The turning head of an outdoor camera robot rests on this hub, which rotates about a fixed spindle. Heights are from the underside of the head's floor plate.

- Floor plate: 10 mm thick, bore 62 mm, four M4 screws from above on a 76 mm circle.
- Two bearings, 55 mm outside and 10 mm wide: from -25 to -15 mm and from -3 to +7 mm, with spacers between their rings.
- Spindle: 40 mm across from -39 to -25 mm, for a shaft seal of 55 x 7 mm; below that its fixed flange begins.
- A fixed nut, 48 mm across, starts at +7 mm.
- The fixed base has a raised collar, 74 mm inside and 79 mm outside, from -26 to -18 mm. Below the collar, the base's bore is 70 mm.
- Loads: 110 N of weight, and 330 N sideways at +33 mm from the drive.
- Rain must not reach the seal directly. 200 a year.

The side force sits above both bearings, so the upper one carries 330 × 53/22 = 800 N and the lower about 470 N. Both seats must be in line, and I bore them in one chucking from 6061 bar, painted white outside.

The 55 mm bore ends at a 51 mm lip, which stops the upper bearing and clears the 48 mm nut. A circlip groove below the lower bearing closes the stack, and the seal goes in beneath it. A 61.9 mm pilot centres the floor plate on a 90 mm flange, which has room for the M4 threads.

For the rain, a groove in the flange's underside leaves a skirt, 84 mm inside, that hangs 4 mm over the base's collar with at least 2 mm of air all round. Water would have to climb the collar to reach the seal, and nothing rubs. The neck inside the collar is 68 mm, which leaves 1 mm all round in the base's 70 mm bore.

The part in FreeCAD (millimetres):

```python
"""Pan hub. z = 0 is its lower end, 37 mm below the underside of the head's floor plate; PAN_HUB_Z and HEAD_Z0 are heights above the ground."""

import math
import FreeCAD as App
import Part
from FreeCAD import Vector

THIN = 2
PITCH = {2: 0.4, 3: 0.5, 4: 0.7, 5: 0.8, 6: 1, 8: 1.25, 12: 1}  # ISO coarse; M12 is fine
SKIRT = (84, 15, 21)
PAN_HUB_Z = 637
PAN_HUB_CIRCLE = 76
HEAD_Z0 = 672
HEAD_FLOOR = 10
FLOOR_Z = HEAD_Z0 + THIN + HEAD_FLOOR
UP = Vector(0, 0, 1)


def ring_of(count, diameter, z, start=0):
    angles = [math.radians(start + k * 360 / count) for k in range(count)]
    return [Vector(diameter / 2 * math.cos(a), diameter / 2 * math.sin(a), z) for a in angles]


def broken(profile):
    """(diameter, z) points of a turned profile, in which a third number is a chamfer."""
    points = []
    for k, (d, z, *edge) in enumerate(profile):
        if not edge:
            points.append((d, z))
            continue
        for other in (profile[k - 1], profile[(k + 1) % len(profile)]):
            run = math.hypot((other[0] - d) / 2, other[1] - z)
            points.append((d + (other[0] - d) * edge[0] / run, z + (other[1] - z) * edge[0] / run))
    return points


def turned(profile):
    """A turned piece: its half section, revolved about z."""
    points = [Vector(d / 2, 0, z) for d, z in broken(profile)]
    half = Part.Face(Part.makePolygon(points + points[:1]))
    return half.revolve(Vector(0, 0, 0), UP, 360)


def tap(places, m, depth):
    """Blind threads, over three more pitches of tapping drill and its point."""
    core, deep = m - PITCH[m], depth + 3 * PITCH[m]
    tool = turned([(0, 0.5), (m, 0.5), (m, -depth), (core, -depth), (core, -deep), (0, -deep - 0.3 * core)])
    return [tool.translated(at) for at in places]


HUB_NECK = 68
PAN_HUB = [
    (55, 0, 0.8), (HUB_NECK, 0, 0.5),
    (HUB_NECK, SKIRT[2]), (SKIRT[0], SKIRT[2]), (SKIRT[0], SKIRT[1]),
    (90, SKIRT[1], 1), (90, 37, 0.3), (61.9, 37), (61.9, 47, 0.8), (51, 47),
    (51, 44), (55, 44), (55, 12), (58, 12), (58, 9.85), (55, 9.85),
]  # H7 for 6907, groove for DIN 472
PAN_HUB_SCREWS = ring_of(4, PAN_HUB_CIRCLE, FLOOR_Z, start=45)

hub = turned(PAN_HUB)
hub = hub.cut(tap([at - UP * (PAN_HUB_Z + HEAD_FLOOR) for at in PAN_HUB_SCREWS], 4, 11.5))

result = hub
Part.show(result)
```
